- Closes a deck hatch on an unmanned ocean boat, watertight, and comes off with hand tools.
- Datum: the centre of the hatch frame's top face. The frame is aluminium, 420 x 430 mm outside, with an opening of 360 x 370 mm.
- A 5 mm rubber cord lies in the frame, 5.75 mm outside the opening, and stands 1.2 mm proud.
- The frame has twenty M6 threads: at x = ±195 with y = ±40, ±120 and ±200, and at y = ±200 with x = ±39 and ±117.
- Clear height above the frame: 53 mm at two of the three hatches.
- Load: 0.4 m of sea water on top when the boat is rolled over. One of the lids also carries an instrument box of under 9 kg on two welded aluminium bars.
- Sun and salt water for months.
- Three a year.

A flat plate does this job, because the frame already holds the cord and the threads. The lid lands metal to metal and squeezes the cord by 1.2 mm, or 24%, however hard the screws are pulled.

I laser-cut it from 4 mm 5052-H32. The rolled face seals without machining, and bars can be welded to the one lid that needs them. Under 4 kPa, a plate held along the screw lines, 390 mm apart, sees 0.287 x 0.004 x 390²/4² = 11 MPa and dips about 0.9 mm. The water presses it onto the cord.

The outline follows the frame, 420 x 430 mm with 15 mm corners, and leaves 15 mm from each screw's centre to the edge. The twenty holes are 6.6 mm, normal clearance for M6. All of them lie outside the cord, so they need no seals.

CAD program (CadQuery, mm):

```python
"""Hatch lid."""

import cadquery as cq

SIDES = (1, -1)  # starboard, port
CLEAR = {3: 3.4, 4: 4.5, 5: 5.5, 6: 6.6, 8: 9, 10: 11}  # clearance holes
SKIN = 4
HATCH = (420, 430)
HATCH_HOLES = sorted({(s * 195, 80 * k - 200) for s in SIDES for k in range(6)} | {(78 * k - 195, s * 200) for s in SIDES for k in range(6)})

thickness = SKIN
holes = CLEAR[6]

result = (
    cq.Workplane("XY")
    .box(*HATCH, thickness, centered=(True, True, False))
    .edges("|Z")
    .fillet(15)
    .faces(">Z")
    .workplane(origin=(0, 0, 0))
    .pushPoints(HATCH_HOLES)
    .hole(holes)
)
```
